Design the rod that pushes up the moving mast of a 1,600 kg stacker truck. Two cylinders share the lift.

- Laden, each rod pushes with 18 kN; at the relief valve it is 23 kN. It never has to pull more than its own piston.
- The rod's lower end stands on the flat top of the piston, which has an M16 stud about 25 mm long. The cylinder's bore is 40 mm.
- Its upper end meets the underside of a 40 mm steel plate, 1,492 mm above the piston. An M12 x 60 countersunk screw comes down through the plate.
- A bronze gland guides the rod and carries its seal and wiper. It will be bored to your diameter.
- At full lift nearly the whole rod stands in warehouse air and dust.

Quantity: 400 a year.

Buckling decides the diameter, as the rod is long and only pushed. I treat it as a pin-ended strut of 1,492 mm. At 32 mm it holds π² x 206,000 x 51,500 / 1,492² = 47 kN, which is 2.6 times the laden load and twice the load at the relief valve. A 25 mm rod would hold 17.5 kN and buckle under a full pallet. Plain compression is small: 18,000 / 804 = 22 MPa.

C45 round bar is sawn to length, tapered at the top, tapped, ground and hard chromed. The chrome gives the seal a smooth, hard face and resists rust while the rod stands out in the air.

Both ends are flat, so the push goes through the faces and the threads only hold the parts together. The M16 thread at the foot is 30 mm deep for the piston's stud. The M12 thread at the top is 24 mm deep; the screw reaches 20 mm into it. With no shoulder anywhere, one diameter can be ground from end to end.

The top end has a lead-in, because the gland slides on over it, and the lips of the seal and wiper are about 0.6 mm narrower than the rod. A sharp 32 mm edge would cut them. A taper of 15° to the axis, 4 mm long, brings the end down to 29.9 mm, so that the lips pass over it freely before they stretch. Its edges are rounded and polished. That leaves a flat 29 mm across to push on the plate, and even with the mast down the taper stays above the wiper.

The model, in FreeCAD:

```python
"""Piston rod."""

import FreeCAD as App
import Part
from FreeCAD import Vector

Z = Vector(0, 0, 1)
PITCH = {3: 0.5, 4: 0.7, 5: 0.8, 6: 1, 8: 1.25, 10: 1.5, 12: 1.75, 16: 2}
BEAM_TOP = 78
STROKE = 1380
MAST_TOP = 1860
HEAD_T = 40
HEAD_Z = MAST_TOP - HEAD_T
FOOT_T = 15
RAM_Z = BEAM_TOP + FOOT_T
ROD_D = 32
TIP_D = 29.86  # the lead-in for seal and wiper: 15 degrees to the axis, polished
TIP_L = 4
GLAND_Z = 1655
GLAND_L = 40
PISTON_H = 100
RAM_FLOOR = GLAND_Z - GLAND_L - STROKE - PISTON_H


def round_rim(shape, z, radius):
    """Round the circular edge that lies at height z."""
    rim = [e for e in shape.Edges if abs(e.CenterOfMass.z - z) < 1e-4]
    return shape.makeFillet(radius, rim)


def blind_thread(size, depth, place, up=Z):
    """A tapped hole that runs down from its place, with the tap drill's run-out and point."""
    pitch = PITCH[size]
    core, drilled = size - pitch, depth + 3 * pitch
    down = up * -1
    thread = Part.makeCylinder(size / 2, depth, place, down)
    run_out = Part.makeCylinder(core / 2, drilled - depth, place + down * depth, down)
    point = Part.makeCone(core / 2, 0, 0.3 * core, place + down * drilled, down)
    return thread.multiFuse([run_out, point])


ROD_L = HEAD_Z - RAM_Z - RAM_FLOOR - PISTON_H

rod = Part.makeCylinder(ROD_D / 2, ROD_L - TIP_L)
tip = Part.makeCone(ROD_D / 2, TIP_D / 2, TIP_L, Vector(0, 0, ROD_L - TIP_L))
rod = rod.fuse(tip).removeSplitter()
rod = round_rim(rod, ROD_L - TIP_L, 2)
rod = round_rim(rod, ROD_L, 0.5)

rod = rod.cut(blind_thread(16, 30, Vector(0, 0, 0), up=Z * -1))
rod = rod.cut(blind_thread(12, 24, Vector(0, 0, ROD_L)))

result = rod
Part.show(result)
```
